- Carries the equipment plate on top of a drone's fixed hollow mast, and backs up the locknut that holds the upper rotor.
- Datum: mast axis, z = 0 at the plate's top face.
- Mast: 23.48 mm outside, ending at z = 23, with a 5 mm cross hole at z = 11 that runs from 0° to 180°. Leads come out of its 21 mm bore, through a bush on its end.
- Plate: 2 mm thick, with 3.4 mm holes at radius 25 and 60°, 180°, 300°, screwed from below.
- Nearest equipment on the plate: 34 mm from the axis.
- Loads: 0.26 kg of plate, cap and equipment, shaken at 17 Hz; 200 N upwards if the locknut ever backs off.
- Under a cap, outdoors.
- Needed: 25 a year.

This is a flange on a collar, so I turn it from 6061-T6 and drill the holes afterwards.

The collar uses the mast's full 23 mm of height. That length keeps the plate square to the mast, and the end stays level with the mast's so that the cable bush seats. Outside it is 32 mm, a 4.25 mm wall.

A 5 mm spring pin goes right through collar and mast at z = 11. It fixes height and direction together and cannot work loose as a clamp could. It also takes the 200 N if the locknut climbs against the plate, a small load for a 5 mm pin in double shear.

The flange is 60 mm across, which leaves 4 mm to the nearest equipment. It is 4 mm thick, so M3 × 6 screws through the 2 mm plate fill the whole thread without standing proud.

The model, in CadQuery:

```python
"""Mast head."""

import cadquery as cq

LEAD_IN = 0.5
MAST_END_D = 23.5
MAST_HALF = 193
MAST_PIN_Z = 181
MAST_PIN_D = 5
CAP_Z = 170
HEAD_D, HEAD_FLANGE_D, HEAD_FLANGE_T, HEAD_SCREW_R = 32, 60, 4, 25

top = MAST_HALF - CAP_Z

head_screws = (
    cq.Workplane("XY")
    .polarArray(HEAD_SCREW_R, 60, 360, 3)
    .circle(1.5)
    .extrude(HEAD_FLANGE_T)
)
mast_pin = (
    cq.Workplane("YZ")
    .center(0, MAST_PIN_Z - CAP_Z)
    .circle(MAST_PIN_D / 2)
    .extrude(HEAD_D, both=True)
)

head = (
    cq.Workplane("XZ")
    .polyline([
        (MAST_END_D / 2, LEAD_IN),
        (MAST_END_D / 2 + LEAD_IN, 0),
        (HEAD_FLANGE_D / 2, 0),
        (HEAD_FLANGE_D / 2, HEAD_FLANGE_T - LEAD_IN),
        (HEAD_FLANGE_D / 2 - LEAD_IN, HEAD_FLANGE_T),
        (HEAD_D / 2, HEAD_FLANGE_T),
        (HEAD_D / 2, top - LEAD_IN),
        (HEAD_D / 2 - LEAD_IN, top),
        (MAST_END_D / 2, top),
    ])
    .close()
    .revolve(360, (0, 0, 0), (0, 1, 0))
    .cut(head_screws)
    .cut(mast_pin)
)

result = head
```
